- It joins a mower's removable front bumper to its welded frame, one post at each side.
- Datum: a level ledge, 30 mm deep, on the nose of a 5 mm side plate. The plate's front edge rises 74 mm from the back of the ledge.
- Across the machine, the plate lies 311.5 to 316.5 mm from centre. A 30 mm square cross tube ends 300 mm from centre, its axis 34 mm above the ledge and 15 mm ahead of the plate's edge.
- The bumper's flat back, 50 mm high, bears on the post's front. Two M10 bolts at 315 mm from centre, 25.5 and 52.5 mm above the ledge, reach 18 mm past that face.
- Bodywork starts 82 mm above the ledge.
- Head-on knock: 3 g on 148 kg, or 2.2 kN a post.
- The bumper must come off without access from behind. 600 a year.

With no access from behind, the bolts need threads in the post itself, and that calls for solid metal. I saw it from 30 mm square S235 bar, which fills the ledge's depth and matches the cross tube. Centred 315 mm out, its inner side meets the tube's end at 300, and its back covers the plate's edge for welding.

A knock of 2.2 kN passes straight through into the plate: 2,200 N over 5 × 74 mm is only 6 MPa.

The post is 78 mm long, 4 mm short of the bodywork. Two M10 holes are drilled and tapped right through, so the bolts find 18 mm of thread, nearly two diameters. The top front edge is rounded to 12 mm.

CAD program (CadQuery, mm):

```python
"""Bumper post. z counts from the ground, so the ledge lies at z = 290; x = y = 0 is the post's middle, and the front is -y."""

import math

import cadquery as cq

SIDES = (-1, 1)  # lower, upper bolt
RAIL_BOTTOM = 290
POST = 30
POST_R = 3
POST_TOP = 368
POST_NOSE = 12
BUMPER_Z = 329
BUMPER_BOLTS = 27

BUMPER_BOLT_Z = [BUMPER_Z + s * BUMPER_BOLTS / 2 for s in SIDES]

post = (
    cq.Workplane("XY", origin=(0, 0, RAIL_BOTTOM))
    .rect(POST, POST)
    .extrude(POST_TOP - RAIL_BOTTOM)
    .edges("|Z")
    .fillet(POST_R)
)

nose_y = POST_NOSE - POST / 2
nose_z = POST_TOP - POST_NOSE
nose_mid = POST_NOSE * math.sqrt(0.5)
nose = (
    cq.Workplane("YZ")
    .moveTo(-POST / 2, nose_z)
    .lineTo(-POST / 2, POST_TOP)
    .lineTo(nose_y, POST_TOP)
    .threePointArc((nose_y - nose_mid, nose_z + nose_mid), (-POST / 2, nose_z))
    .close()
    .extrude(POST, both=True)
)

bolts = (
    cq.Workplane("XZ")
    .pushPoints([(0, z) for z in BUMPER_BOLT_Z])
    .circle(10 / 2)
    .extrude(POST, both=True)
)

result = post.cut(nose).cut(bolts)
```
